This crank stretches the breaker's closing spring and also tells the motor when to stop.

Distances run rearward from the rear plate's outer face. The shaft is Ø20, with a shoulder at 1.5 mm. A bearing housing ends at 0.6 mm and the spring's coils begin at 11 mm. The spring pulls in a plane at 30 mm, on a pin whose root is Ø14, 22 mm from the shaft's axis.

Angles are seen from the front, anticlockwise from the right, as the shaft turns. The spring is at dead centre with the pin at 11°, and latched with it at 23°. A switch plunger at 255° has its tip 33 mm from the axis, 5 mm behind the plate. It must be pressed by nearly 2 mm when latched, not before dead centre, and nowhere else in the turn.

The spring pulls with up to 1,740 N, for 10,000 turns. Make 1,500 a year.

Arm and switch cam can be one flat piece, as the plunger lies in the crank's own plane. It is cut by laser from 8 mm S355, which fills the room from 1.5 to 9.5 mm and stays 1.5 mm off the coils. Shaft and pin fit reamed holes and are welded in. The welds are dressed flush, as the spring passes behind the shaft's and the housing lies 0.9 mm in front of the pin's.

The spring pulls 24.5 mm behind the middle of the plate, which bends it with 1,740 × 24.5 = 43 N m. Between shaft and pin the section is about 29 × 8 mm, so the stress is near 140 MPa.

The lobe reaches 35 mm from the axis. Its peak stands at 250° when latched, 5° short of the plunger. At dead centre the rim facing the plunger is only 32.7 mm out, so the motor isn't cut too early. The boss round the pin ends at 32.5 mm and passes the plunger without touching.

The part in FreeCAD (millimetres):

```python
"""Crank. Its lobe presses the motor's cut-off switch when the spring is charged.

The origin is on the shaft's axis in the crank's rear face, 9.5 mm behind the plate, and z runs forward.
It is drawn before charging, with the pin at 191 degrees; it latches 192 degrees further on.
"""

import math
import FreeCAD as App
import Part
from FreeCAD import Vector


def polar(radius, degrees):
    return Vector(radius * math.cos(math.radians(degrees)), radius * math.sin(math.radians(degrees)), 0)


def heading(v):
    return math.degrees(math.atan2(v.y, v.x))


HAND = Vector(-123, 125, 0)
MODULE = 1.5
WHEEL_TEETH = 66
PINION_TEETH = 20
CENTRES = MODULE * (WHEEL_TEETH + PINION_TEETH) / 2
HAND_SIDE = -17
CAM = HAND - polar(CENTRES, HAND_SIDE)
SHAFT_D = 20
CRANK_PIN_D = 14
CRANK_R = 22
CRANK_REST = 191
CRANK_T = 8
CRANK_PIN = CAM + polar(CRANK_R, CRANK_REST)
CHARGED = 192
SWITCH_SIDE = 255
LOBE_R = 35
LOBE_LAG = 5


def belted(*circles):
    """The face inside a belt laid anticlockwise round circles (centre, radius)."""
    circles = list(circles)
    normals = [heading(b - a) - math.degrees(math.acos((ra - rb) / (b - a).Length)) for (a, ra), (b, rb) in zip(circles, circles[1:] + circles[:1])]
    return joined_up([[c + polar(r, normals[k - 1] + (normals[k] - normals[k - 1]) % 360 * t) for t in (0, 0.5, 1)] for k, (c, r) in enumerate(circles)])


def joined_up(bends):
    """A face from arcs (three points), with straight lines between them."""
    edges = []
    for bend, after in zip(bends, bends[1:] + bends[:1]):
        edges.append(Part.Arc(*bend).toShape())
        edges.append(Part.LineSegment(bend[-1], after[0]).toShape())
    return Part.Face(Part.Wire(edges))


def holes(d, *places):
    return [Part.makeCylinder(d / 2, CRANK_T, place) for place in places]


part = belted(
    (Vector(0, 0, 0), 17),
    (polar(LOBE_R - 14, SWITCH_SIDE - CHARGED - LOBE_LAG), 14),
    (CRANK_PIN - CAM, 10.5),
).extrude(Vector(0, 0, CRANK_T))
part = part.cut(holes(SHAFT_D, Vector(0, 0, 0)) + holes(CRANK_PIN_D, CRANK_PIN - CAM))

result = part
Part.show(result)
```
